We need the small belt wheel for the joint drives of a walking exoskeleton. It sits on the motor shaft and must turn 1.2 times for each turn of a 24-tooth wheel, through an HTD belt of 5 mm pitch, 9 mm wide.

Heights are from the motor's mounting face. The belt runs from 8 to 17 mm. The 8 mm shaft ends at 18.5 mm and carries a 2 × 2 × 10 mm round-ended key, centred at 12 mm, with its back 4.8 mm from the axis. Keep between 6 and 21 mm in height and within 40 mm diameter. The other wheel already guides the belt's edge nearest the motor.

The motor runs at 3,700 rpm, gives 1.2 N m at peak and reverses at every step, so nothing may rock loose. Indoor use. Forty a year.

The ratio fixes the teeth: 24/1.2 = 20. At 5 mm pitch, less the belt's pitch-line offset, the outside diameter is 30.7 mm.

I turn the wheel from 6061-T6, mill the grooves and broach the keyway. The toothed face is 10.6 mm long for the 9 mm belt. One flange, 36 mm across and 1.9 mm thick, guards the edge away from the motor. The other end stays open, so the grooves can be milled in from there.

The key carries the torque: 1.2 N m at 4 mm radius is 300 N. The key's straight flank is 8 mm long, but the 3 mm hole for the set screw is wider than the keyway and takes 2.2 mm of it. On the 5.8 × 0.8 mm that is left, 300 N is about 65 MPa, low for this alloy, which yields at about 275 MPa. Reversing loads would still work a loose fit. The bore is therefore 8.02 mm, which leaves a film for retaining compound, and an M3 set screw presses on the key's back. Its hole opens in the floor of a tooth groove, and a 6 mm screw ends more than 2 mm below that floor, clear of the belt.

The model, in CadQuery:

```python
"""Motor pulley. Z = 0 is the flange's outer face, 19 mm above the motor's mounting face; Z runs toward the motor."""

from math import pi
import cadquery as cq

SHAFT_D = 10
BOND_GAP = 0.02  # on the bore's diameter, for retaining compound
MOTOR_SHAFT = 8
BELT_PITCH = 5
PITCH_LINE = 0.57
GROOVE_R = 1.6
GROOVE_DEPTH = 2.2
MOTOR_TEETH = 20
PULLEY_H = 12.5
PULLEY_FLANGE = 1.9
SET_SCREW_Z = 7
KEYS = {MOTOR_SHAFT: (2, 1.2, 1), SHAFT_D: (3, 1.8, 1.4)}


def half_section(points):
    """The section of a round piece, from (diameter, z) corners."""
    return cq.Workplane("XZ").polyline([(d / 2, z) for d, z in points]).close()


def pulley_d(teeth):
    return teeth * BELT_PITCH / pi - 2 * PITCH_LINE


def pulley_outside(teeth):
    return [(pulley_d(teeth), PULLEY_H), (pulley_d(teeth), PULLEY_FLANGE), (round(pulley_d(teeth)) + 5, PULLEY_FLANGE), (round(pulley_d(teeth)) + 5, 0)]


teeth = MOTOR_TEETH
shaft = MOTOR_SHAFT

bore, (key, _, keyway) = shaft + BOND_GAP, KEYS[shaft]
wheel = half_section([(bore, 0), *pulley_outside(teeth)[::-1], (bore, PULLEY_H)]).revolve(360, (0, 0), (0, 1))

grooves = (
    cq.Workplane("XY", origin=(0, 0, PULLEY_FLANGE))
    .polarArray(pulley_d(teeth) / 2, 0, 360, teeth)
    .slot2D(2 * GROOVE_DEPTH, 2 * GROOVE_R)
    .extrude(PULLEY_H)
)
key_slot = cq.Workplane("XY").box(shaft / 2 + keyway, key, PULLEY_H, centered=(False, True, False))
set_screw = cq.Workplane("YZ", origin=(0, 0, SET_SCREW_Z)).circle(3 / 2).extrude(pulley_d(teeth))

result = wheel.cut(grooves).cut(key_slot).cut(set_screw)
```
